We need a weight to balance the circling platform of a bench tube mixer. It turns with the motor shaft at up to 1,800 rpm. It must give 2,500 g mm about the shaft's axis, opposite the crank pin, with its centre of mass 6 mm above the hub's top face; a second weight lower down cancels the couple.

It sits on that face. The steel hub is 34 mm across and centred on the pin, 1.5 mm off the shaft's axis. A 15.5 mm spigot on the pin's axis rises 13 mm from it. Two M4 threads lie 4.5 mm from the shaft's axis, away from the pin, and 12 mm to either side.

Stay above the hub's face, as a key must reach the set screw in its side. Idler cranks come within 40 mm of the shaft's axis. The circling plate is 14 mm above the face, its outer bearings 13.5 mm. The space is dry. Volume: 1,500 a year.

The room decides the material. A half disc of aluminium that filled it, 40 mm in radius and 13.5 mm thick, would give only 2/3 × 40³ × 13.5 × 0.0027 = 1,560 g mm. So I laser-cut it from 12 mm mild steel plate, which also puts its centre 6 mm up, and zinc-plate it.

The heavy side is a half disc of 36 mm radius about the shaft's axis, 4 mm clear of the cranks. It gives 2/3 × 36³ × 12 × 0.00785 = 2,930 g mm. The ring that closes round the spigot and the screw holes take back about 430, which leaves 2,500.

At 1,800 rpm the weight pulls with 0.0025 × 188.5² = 89 N. The ring closes round the spigot with 0.2 mm of play a side, so the weight could not fly off even if both screws broke. The screws are countersunk: a 2.2 mm button head would hit the plate 2 mm above.

CAD program (CadQuery, mm):

```python
"""Counterweight. The origin is on the crank pin's axis, at the hub's top face; the shaft's axis is at x = -THROW."""

import math

import cadquery as cq

THROW = 1.5
HUB_D = 34
SPIGOT_D = 15.5
WEIGHT_R, WEIGHT_T, WEIGHT_SCREWS, WEIGHT_SINK = 36, 12, [(-6, -12), (-6, 12)], 9.4


def make_counterweight():
    hub_r = HUB_D / 2 + 1
    hub_y = math.sqrt(hub_r**2 - THROW**2)  # where the hub meets the straight edge
    return (
        cq.Workplane("XY")
        .moveTo(-THROW, WEIGHT_R)
        .threePointArc((-THROW - WEIGHT_R, 0), (-THROW, -WEIGHT_R))
        .lineTo(-THROW, -hub_y)
        .threePointArc((hub_r, 0), (-THROW, hub_y))
        .close()
        .extrude(WEIGHT_T)
        .edges("|Z")
        .fillet(4)
        .faces(">Z")
        .workplane(origin=(0, 0, WEIGHT_T))
        .hole(SPIGOT_D + 0.4)
        .pushPoints(WEIGHT_SCREWS)
        .cskHole(4.5, WEIGHT_SINK, 90)
    )


result = make_counterweight()
```
